- Hand lever that shuts a small pump by pushing a sprung ball, and must stay shut by itself.
- Datum: axis of the post on which it turns, 4.95 mm in diameter, with 7.2 mm between spacer and head. Directions as with the lever shut: forward, up.
- The ball, 5 mm across, sits in a plunger whose mouth is 7.4 mm from the axis, to the rear and 25 degrees above level. It stands out 1.6 mm when free, can be pushed in fully, and resists with up to 20 N.
- Beside the plunger a fixed face lies 5 mm behind the axis, from 7 to 12.5 mm above it. The lever may rest there.
- It opens through 173 degrees, and must then leave the ball free.
- Worked with one fingertip, often in wet gloves. 800 a year.

The free ball reaches to 5.8 mm from the axis. An eccentric of 6 mm radius, set 1 mm off the axis, gives a cam from 5 to 7 mm. Open, it misses the ball by 0.8 mm; at its highest it pushes the ball in 1.2 mm.

Shut, the cam has turned 8 degrees past its highest point. The ball drops into a notch 0.5 mm deep, and a shoulder meets the fixed face. The spring then holds the lever shut.

With friction of 0.2 at ball and post, turning it takes about 20 N x (1 + 1.4 + 0.5) mm = 58 N mm. The tab's tip is 20 mm above the axis, so a fingertip needs some 3 N, and more to lift the ball out of its notch. It stands 8 mm above the fixed face, where a glove can catch it.

Acetal runs on the post and under the ball without grease. One milled outline, 7 mm thick, forms cam, shoulder and tab, with 0.2 mm of end play. The 5 mm bore is reamed.

CAD program (build123d, mm):

```python
"""Pump lever."""

import math
from functools import cache
from typing import NamedTuple
from build123d import *

UP = (0, 0, 1)
DOWN = (0, 0, -1)
PITCH = {2: 0.4, 2.5: 0.45, 3: 0.5, 4: 0.7, 5: 0.8, 6: 1}
LEAD_IN = 0.4
DRILL_POINT = 140
REAM_STOCK = 0.2
PUMP_PLATE_T = 4
SHOE_BACK = 23
LATCH_T = 3
POST_AT = (28, 13)
POST_D = 5
POST_RING_L = 1
LEVER_T = 7
CAM_R = 6
CAM_THROW = 1
CAM_PAST = 8
DETENT_R, DETENT_DEEP = 2.6, 0.5  # a notch in the cam for the plunger's ball
LATCH_TOP = PUMP_PLATE_T + LATCH_T
LEVER_Z = LATCH_TOP + POST_RING_L + 0.1
PLUNGER_PROUD = 0.9
PLUNGER_LEAN = 25  # the plunger points forward, and so many degrees down


class Holes(NamedTuple):
    """Like holes: "drill", "flat" (a flat floor), "tap", "ream", "seat" (bored to a shoulder) or "sink" (only the mouth)."""

    kind: str
    d: float
    places: list
    way: tuple
    depth: float = 0
    blind: bool = False
    mouth: float = 0
    angle: float = DRILL_POINT

    @property
    def core(self):
        """The drill's diameter."""
        return {"tap": self.d - PITCH.get(self.d, 0), "ream": round(self.d - REAM_STOCK, 1)}.get(self.kind, self.d)

    @property
    def drilled(self):
        """How deep the drill's full diameter goes."""
        return self.depth + self.blind * {"tap": 2 * PITCH.get(self.d, 0), "ream": 0.6}.get(self.kind, 0)

    @property
    def point(self):
        return self.core / 2 / math.tan(math.radians(self.angle / 2)) * (self.kind not in ("flat", "seat"))


def reamed(d, places, way, depth, blind=False):
    return Holes("ream", d, places, way, depth, blind, d + 2 * LEAD_IN)


def toward(at, angle, far):
    return at[0] + far * math.cos(math.radians(angle)), at[1] + far * math.sin(math.radians(angle))


def facing(at, way, across=None):
    """The place whose z points along way."""
    return Location(Plane(at, x_dir=across, z_dir=way))


def outline(corners, plane=Plane.XY):
    """A sketch through corners (x, y) or (x, y, radius)."""
    area = sum(a[0] * b[1] - a[1] * b[0] for a, b in zip(corners, [*corners[1:], corners[0]]))
    with BuildSketch(plane) as sketch:
        Polygon(*[c[:2] for c in corners][:: 1 if area > 0 else -1], align=None)
        for x, y, radius in (c for c in corners if len(c) == 3):
            fillet(sketch.vertices().sort_by_distance((x, y, 0))[0], radius)
    return sketch.sketch


def turned(corners):
    """A solid of revolution about z through corners (radius, z)."""
    with BuildPart() as part:
        revolve(outline(corners, Plane.XZ), Axis.Z)
    return part.part


def drill(table):
    """Cuts a table of holes into the part being built."""
    for h in table:
        r, mouth = h.d / 2, max(h.mouth, h.d) / 2
        wall = [(0, 0), (mouth, 0), (r, mouth - r), (r, h.depth)]
        if h.blind:
            wall += [(h.core / 2, h.depth), (h.core / 2, h.drilled)]
        wall.append((0, h.drilled + h.point * h.blind))
        cutter = turned([c for c, before in zip(wall, wall[-1:] + wall) if math.dist(c, before) > 1e-6])
        add([facing(at, h.way) * cutter for at in h.places], mode=Mode.SUBTRACT)


PLUNGER_AT = (*toward(POST_AT, 180 - PLUNGER_LEAN, CAM_R + CAM_THROW - DETENT_DEEP + PLUNGER_PROUD), LEVER_Z + LEVER_T / 2)
CAM_AT = toward(POST_AT, 180 - PLUNGER_LEAN + CAM_PAST, CAM_THROW)
LEVER_HOLES = [reamed(POST_D, [(*POST_AT, LEVER_Z + LEVER_T)], DOWN, LEVER_T)]


@cache
def make_pump_lever():
    """An eccentric that presses the sprung ball. Shut, it stands past centre with the ball in its notch, its shoulder at the fixed face, and its tab 8 above that face.
    x runs forward and y up from the pump rotor's axis, z outward along the post, whose own axis stands at POST_AT."""
    (x, y), shoulder = POST_AT, SHOE_BACK + 0.1
    with BuildPart() as lever:
        with BuildSketch(Plane.XY.offset(LEVER_Z)) as plan:
            add(outline([(x + 3.5, y), (x + 6.5, y + 10, 10), (x + 3, y + 23, 2), (shoulder, y + 12, 1.5), (shoulder, y + 10, 0.8), (x - 2, y + 9), (x - 2, y)]))
            with Locations(CAM_AT):
                Circle(CAM_R)
            fillet([plan.vertices().sort_by_distance(at)[0] for at in ((x - 2, y + 9, 0), (x - 2, y + 6, 0), (x + 5, y + 3, 0))], 1.6)
            with Locations(toward(PLUNGER_AT, -PLUNGER_LEAN, PLUNGER_PROUD - DETENT_R)):
                Circle(DETENT_R, mode=Mode.SUBTRACT)
        extrude(amount=LEVER_T, dir=UP)
        drill(LEVER_HOLES)
    return lever.part


result = make_pump_lever()
```
